- Drives or guides a rubber track on a building-kit vehicle; 120,000 a year.
- Datum: the track's middle plane, on the axle; z outward.
- Track: 19.5 mm wide, inner face 20.2 mm from the axle, twenty pitches of 6.55 mm a turn. Two rows of lugs at z ±7.3 point inward by 2.7 mm; each lug is 2.8 mm long and 4.2 mm wide at its base.
- Axle: a cross, 7.5 mm over arms of 2.4 mm, ending at z -2.5. It must stop there and be held by the wheel alone, yet pull off by hand.
- Inner neighbour: a gear hub touching at z -12, or a beam 1 mm beyond.
- Loads: up to 35 N down; 100 mN m if only this track is held.
- Indoors, children's use.

The lugs decide this shape. A 10 mm rim runs between their two rows and carries the track on stub teeth of 20.2 mm tip radius. Five radial blades reach out to 20 mm and push on the lugs. Twenty pitches divide by five, so every blade meets a gap.

If one blade takes all of the 100 / 20.9 = 4.8 N, about 4 mm outside the drum, a section 22 mm long and 1.6 mm thick sees 2 MPa.

ABS is stiff enough for this and moulds well in thin walls. The drum is 29.4 mm across with a 1.5 mm wall. Five spokes are cored as channels from the inner side.

The hub's bore is blind and 9.5 mm deep, which stops the axle at z -2.5. A slit splits its inner end into two jaws, whose pads squeeze the axle by 0.16 mm. The spokes start 6 mm further out, so the jaws are free to spring.

The model, in FreeCAD:

```python
"""Wheel. Outer face toward +z. The spokes are channels, cored from the inner side."""

from math import acos, cos, degrees, pi, radians, sin, sqrt, tan

import FreeCAD as App
import Part
from FreeCAD import Vector

PITCH = 10.0
DRAFT = 0.75
LEAD = 0.3
AXLE, AXLE_ARM, AXLE_PLAY = 7.5, 2.4, 0.08  # cross section, and its play in a hub
AXLE_GRIP, PAD_RAMP = 0.16, 0.8  # two pads in the springy end of a wheel's or loose gear's hub squeeze one pair of arms
WHEEL_AXLE = 100.0
SIDE_GAP = 1.0  # between a beam and the gear or wheel beside it
PRESSURE_ANGLE = 20
MODULE = 1.0
BACKLASH = 0.16
LARGE_TEETH = 40
GEAR_WIDTH = 9.0
HUB = 10.4
WHEEL_WIDTH, RIM_WIDTH, RIM_BORE, WHEEL_WALL = 24.0, 10.0, 33.6, 1.5
RIM_SHIFT = -0.5  # the rim has stub teeth, on whose tips the track runs at the pitch of the blades
DRUM, DRUM_WIDTH = 29.4, 23.0
SPOKES, SPOKE_WIDTH, SPOKE_TIP, SPOKE_SETBACK = 5, 6.2, 11.3, 6.0
HUB_END, GATE_ROOM = 0.6, 0.5  # the spokes slope down to it; a dimple in the seat clears the axle's gate mark
WHEEL_PADS = (1.6, 4.4)  # from the hub's mouth, on the two jaws that its slit leaves
BLADE, BLADE_REACH, BLADE_ROUND, LUGS_A_BLADE = 1.6, 20.0, 5.0, 4  # sprocket blades between the track's lugs
STRIP_RIBS = (20, 20, 21)
TRACK_BAND = 1.3

ORIGIN, AXIS = Vector(0, 0, 0), Vector(0, 0, 1)


def polar(length, angle):
    return Vector(length * cos(radians(angle)), length * sin(radians(angle)), 0)


PIVOT = Vector(120, 0, 0)
SLANT = 47.5
SIDE = 2.5 * PITCH  # the rails' inner faces
REAR_AXLE = PIVOT + polar(2 * PITCH, -SLANT)
WHEELBASE = REAR_AXLE.Length
TRACK_PITCH = 2 * WHEELBASE / (sum(STRIP_RIBS) - SPOKES * LUGS_A_BLADE)
TRACK_LINE = SPOKES * LUGS_A_BLADE * TRACK_PITCH / (2 * pi)
RIM_TIP = TRACK_LINE - TRACK_BAND / 2
GEAR_Y = -(SIDE + PITCH + SIDE_GAP)
NEAR_TRACK, FAR_TRACK = GEAR_Y - GEAR_WIDTH - WHEEL_WIDTH / 2, -GEAR_Y + WHEEL_WIDTH / 2
WHEEL_SEAT = (WHEEL_AXLE - (FAR_TRACK - NEAR_TRACK - WHEEL_WIDTH)) / 2  # an axle bottoms in its wheels, which keeps the side gaps


def lean(height, angle=DRAFT):
    return height * tan(radians(angle))


def polygon(points):
    return Part.Face(Part.makePolygon(points + points[:1]))


def turned(points):
    """A body of revolution about z, from (radius, z) points."""
    return polygon([Vector(r, 0, z) for r, z in points]).revolve(ORIGIN, AXIS, 360)


def slab(xs, ys, z0, z1, taper):
    """A rectangular rib or pocket that narrows from z0 toward z1."""
    sections = []
    for z, inset in ((z0, 0), (z1, lean(abs(z1 - z0), taper))):
        x0, x1, y0, y1 = xs[0] + inset, xs[1] - inset, ys[0] + inset, ys[1] - inset
        sections.append(Part.makePolygon([Vector(x0, y0, z), Vector(x1, y0, z), Vector(x1, y1, z), Vector(x0, y1, z), Vector(x0, y0, z)]))
    return Part.makeLoft(sections, True, True)


def post(d, z0, z1):
    """A round boss or cored hole with draft, d across at z0."""
    return turned([(0, z0), (d / 2, z0), (d / 2 - lean(abs(z1 - z0)), z1), (0, z1)])


def cross(arm, across):
    """The axle's section."""
    h, r, fillet = arm / 2, across / 2, 0.5
    tip, bend = sqrt(r ** 2 - h ** 2), h + fillet
    middle = bend - fillet * cos(radians(45))
    quarter = [
        Part.Arc(Vector(tip, -h, 0), Vector(r, 0, 0), Vector(tip, h, 0)).toShape(),
        Part.LineSegment(Vector(tip, h, 0), Vector(bend, h, 0)).toShape(),
        Part.Arc(Vector(bend, h, 0), Vector(middle, middle, 0), Vector(h, bend, 0)).toShape(),
        Part.LineSegment(Vector(h, bend, 0), Vector(h, tip, 0)).toShape(),
    ]
    return Part.Wire([edge.rotated(ORIGIN, AXIS, 90 * k) for k in range(4) for edge in quarter])


def cross_bore(z0, z1, pads, draft):
    """A hub's bore, entered at z0 through a lead-in. Its flanks turn the axle; pads grip the arms that lie along x between these two heights."""
    plays = {z0: AXLE_PLAY + 2 * lean(abs(z1 - z0), draft), z1: AXLE_PLAY}
    (low, high), r, free = pads, (AXLE - AXLE_GRIP) / 2, (AXLE + plays[z0]) / 2 + 0.02
    pad = turned([(free, low - PAD_RAMP), (r, low), (r, high), (free, high + PAD_RAMP)])
    width = AXLE_ARM + 1
    pad = pad.common(Part.makeBox(2 * AXLE, width, 2 * AXLE, Vector(-AXLE, -width / 2, (low + high) / 2 - AXLE)))
    bore = Part.makeLoft([cross(AXLE_ARM + play, AXLE + play).translated(Vector(0, 0, z)) for z, play in plays.items()], True, True)
    lead_in = turned([(0, z0), (AXLE / 2 + LEAD, z0), (AXLE / 2 - 1, z0 + 1 + LEAD), (0, z0 + 1 + LEAD)])
    return bore.cut(pad).fuse(lead_in).removeSplitter()


def teeth(count, addendum, module=MODULE, shift=0.0, backlash=BACKLASH, inset=0.0):
    """An involute gear's outline with a tooth on +x; inset shrinks it all round, for draft."""
    pitch = module * count / 2
    base = pitch * cos(radians(PRESSURE_ANGLE))
    tip, root = pitch + module * addendum - inset, pitch + module * (shift - 1.25) - inset
    involute = lambda r: tan(acos(base / r)) - acos(base / r)
    half = (module * (pi / 2 + 2 * shift * tan(radians(PRESSURE_ANGLE))) - backlash / 2 - 2 * inset) / (2 * pitch) + involute(pitch)
    start = max(base, root)
    flank = [(r, degrees(half - involute(r))) for r in (start + (tip - start) * (k / 4) ** 1.5 for k in range(5))]
    foot = flank[0][1]
    rising, falling = Part.BSplineCurve(), Part.BSplineCurve()
    rising.interpolate([polar(r, -a) for r, a in flank])
    falling.interpolate([polar(r, a) for r, a in flank[::-1]])
    tooth = [rising, Part.Arc(polar(tip, -flank[-1][1]), polar(tip, 0), polar(tip, flank[-1][1])), falling]
    if root < base:
        tooth = [Part.LineSegment(polar(root, -foot), polar(base, -foot)), *tooth, Part.LineSegment(polar(base, foot), polar(root, foot))]
    tooth.append(Part.Arc(polar(root, foot), polar(root, 180 / count), polar(root, 360 / count - foot)))
    edges = [curve.toShape() for curve in tooth]
    return Part.Wire([edge.rotated(ORIGIN, AXIS, 360 * k / count) for k in range(count) for edge in edges])


def rib_between(profile, thick, widest):
    """A radial wall with this (radius, z, corner radius) profile, whose flanks lean in from the height where it is widest."""
    wall = polygon([Vector(p[0], -thick, p[1]) for p in profile]).extrude(Vector(0, 2 * thick, 0))
    for r, z, *corner in profile:
        if corner:
            wall = wall.makeFillet(corner[0], [e for e in wall.Edges if e.CenterOfMass.distanceToPoint(Vector(r, 0, z)) < 0.001])
    flank = [(thick / 2 - lean(abs(dz)), widest + dz) for dz in (-WHEEL_WIDTH, 0, WHEEL_WIDTH)]
    section = polygon([Vector(0, y, z) for y, z in flank] + [Vector(0, -y, z) for y, z in flank[::-1]])
    return wall.common(section.extrude(Vector(2 * BLADE_REACH, 0, 0)))


def around(shape):
    return [shape.rotated(ORIGIN, AXIS, 360 * k / SPOKES) for k in range(SPOKES)]


end, drum, lip, rim, web = WHEEL_WIDTH / 2, DRUM / 2, DRUM_WIDTH / 2, RIM_WIDTH / 2, WHEEL_WALL / 2
inside, hub, fall = drum - WHEEL_WALL - lean(lip), HUB / 2, WHEEL_WALL * 1.1
foot = SPOKE_SETBACK - end
channel = rib_between([(hub + 1, foot), (inside + 0.05, foot), (inside - 0.2, end - 3), (SPOKE_TIP + fall - 1.6, end - 3), (hub + 1 + lean(end), HUB_END - 0.6)],
                      SPOKE_WIDTH - 2 * WHEEL_WALL + 0.3, foot)
spoke = rib_between([(hub - 1, foot), (drum - 0.8, foot), (drum - 0.5, 0), (drum - 0.65, end), (SPOKE_TIP, end), (hub - 0.6, HUB_END), (hub - 1, HUB_END)], SPOKE_WIDTH, 0)
reach, flush = BLADE_REACH - lean(lip), lip - LEAD - 0.2
blade = rib_between([(drum - 1, -flush), (reach, -flush, BLADE_ROUND), (BLADE_REACH, 0), (reach, flush, BLADE_ROUND), (drum - 1, flush)], BLADE, 0)
stub, slit = RIM_TIP / MODULE - LARGE_TEETH / 2, AXLE_ARM / 2 + 0.2

part = Part.makeLoft([teeth(LARGE_TEETH, stub, shift=RIM_SHIFT, inset=lean(abs(z))).translated(Vector(0, 0, z)) for z in (-rim, 0, rim)], True, True)
part = part.cut(turned([(0, -rim), (RIM_BORE / 2, -rim), (RIM_BORE / 2 - lean(rim), -web), (drum - 1, -web),
                        (drum - 1, web), (RIM_BORE / 2 - lean(rim), web), (RIM_BORE / 2, rim), (0, rim)]))
wall = [(drum - lean(lip), lip - LEAD), (drum - lean(lip) - LEAD, lip), (inside + lean(lip), lip)]
part = part.fuse(turned([(drum, 0), *wall, (inside, 0), *[(r, -z) for r, z in wall[::-1]]])).removeSplitter()
part = part.fuse(post(HUB + 2 * lean(end), HUB_END - 0.3, -end))
part = part.multiFuse(around(spoke)).removeSplitter()
part = part.multiFuse(around(blade)).removeSplitter()
for core in around(channel):
    part = part.cut(core)
part = part.cut(cross_bore(-end, WHEEL_SEAT - end, [z - end for z in WHEEL_PADS], DRAFT))
part = part.cut(post(AXLE_ARM + 1, WHEEL_SEAT - end, WHEEL_SEAT - end + GATE_ROOM))
part = part.cut(slab((-slit, slit), (-hub - 0.5, hub + 0.5), -end, foot - 0.3, DRAFT))
part = part.cut(post(AXLE, HUB_END, WHEEL_SEAT - end + WHEEL_WALL))

result = part.removeSplitter()
Part.show(result)
```
